- Turns a screw's rotation into the push that bends a robot finger or thumb.
- Screw: M4 × 0.7, steel. All distances are from its axis and from the height of the link's pin.
- Runs in a hard-anodised pocket 9 mm wide and 27 mm long (thumb 19 mm), with corners of 1.6 mm radius and its floor 3.5 mm in front of the axis. Stroke 18.8 mm (thumb 10.8 mm); the pocket's lower end is 4.9 mm below the pin at the lower stop.
- A bridge closes the pocket's top, but only as far back as 2.6 mm behind the axis. Behind that the way is open.
- Both side walls have guide slots, 2.1 mm wide, centred 4.6 mm behind the axis.
- Drive link: 1.5 mm thick, eye 4.6 mm across, on a 2 mm pin 5.5 mm behind the axis.
- Load: up to 111 N in motion; 790 N at rest, downward from the link. The screw must not be bent.
- 2,500 a year, greased.

The link pushes 5.5 mm away from the screw, so this nut has to resist tipping as well as carry thrust. I mill it from phosphor bronze, which runs well on the steel screw and in the anodised pocket.

The thread is 7.5 mm long, nearly eleven turns. At 790 N the flanks see about 17 MPa.

Against tipping, the heel bears on the pocket's floor at the bottom. Two horns rise behind the bridge to 7 mm above the link's pin. Each holds a 2 mm dowel, 5 mm above that pin, which runs in a guide slot. The arm from heel to dowels is 9.9 mm, so 790 N × 5.5 / 9.9 gives at most 440 N, or about 220 N per dowel. Without the horns the dowels would sit lower and the arm would be shorter.

The body is 8.9 mm wide, 0.05 mm clear on each side. A 1.8 mm slot takes the link, and the pin holes are reamed to 1.99 mm for a press fit.

The model, in FreeCAD:

```python
"""Slider nut. Its heel and the guide pins in its two horns keep the link's offset from bending the screw."""

import FreeCAD as App
import Part
from FreeCAD import Vector

FORK_W = 9
PIN_TIGHT = 1.99
LEAD_IN = 0.3
CRANK_R = 2.3
STRIP_SLOT = 1.8
BAY_FLOOR = -3.5
SCREW_D = 4
NUT_PIN_Y, NUT_ABOVE, NUT_BELOW, NUT_PLAY = 5.5, 2.6, 4.9, 0.05  # from the screw's axis and from the link's pin
NUT_FORK_Y = 3.1
HORN_Y = 2.8
HORN_TOP = 7
GUIDE_PIN = (4.6, 5)
CORNER_R = 1.6


def cross_holes(*holes):
    """Through holes along x: (y, z, diameter)."""
    return [Part.makeCylinder(d / 2, 20, Vector(-10, y, z), Vector(1, 0, 0)) for y, z, d in holes]


def lead_in(d):
    """The chamfer of a bore that enters along -z."""
    return Part.makeCone(d / 2 - LEAD_IN, d / 2 + LEAD_IN, 2 * LEAD_IN, Vector(0, 0, -2 * LEAD_IN))


def mouths(width, y=0, z=0):
    """Both ends of a bore along x through a piece so wide."""
    return [
        App.Placement(Vector(side * width / 2, y, z), App.Rotation(Vector(0, 1, 0), 90 * side))
        for side in (1, -1)
    ]


def pin_holes(width, *holes):
    """Holes along x through a piece so wide, each with a lead-in on the side where its pin enters."""
    drills = cross_holes(*holes)
    for y, z, d in holes:
        drills.append(lead_in(d).transformed(mouths(width, y, z)[0].toMatrix()))
    return drills


front, back = BAY_FLOOR + NUT_PLAY, NUT_PIN_Y + CRANK_R
width = FORK_W - 2 * NUT_PLAY
blocks = []
for top, reach in ((NUT_ABOVE, front), (HORN_TOP, HORN_Y)):
    block = Part.makeBox(width, back - reach, top + NUT_BELOW, Vector(-width / 2, reach, -NUT_BELOW))
    blocks.append(block.makeFillet(CORNER_R + 0.1, [e for e in block.Edges if e.BoundBox.YLength > 1]))
nut = blocks[0].fuse(blocks[1]).removeSplitter()

for y, z in ((NUT_FORK_Y, -NUT_BELOW), (HORN_Y, NUT_ABOVE)):
    nut = nut.cut(Part.makeBox(STRIP_SLOT, 10, 20, Vector(-STRIP_SLOT / 2, y, z)))
nut = nut.cut(Part.makeCylinder(SCREW_D / 2, 20, Vector(0, 0, -10)))
for drill in pin_holes(width, (NUT_PIN_Y, 0, PIN_TIGHT), (*GUIDE_PIN, PIN_TIGHT)):
    nut = nut.cut(drill)
nut = nut.cut(lead_in(PIN_TIGHT).transformed(mouths(width, *GUIDE_PIN)[1].toMatrix()))

result = nut.removeSplitter()
Part.show(result)
```
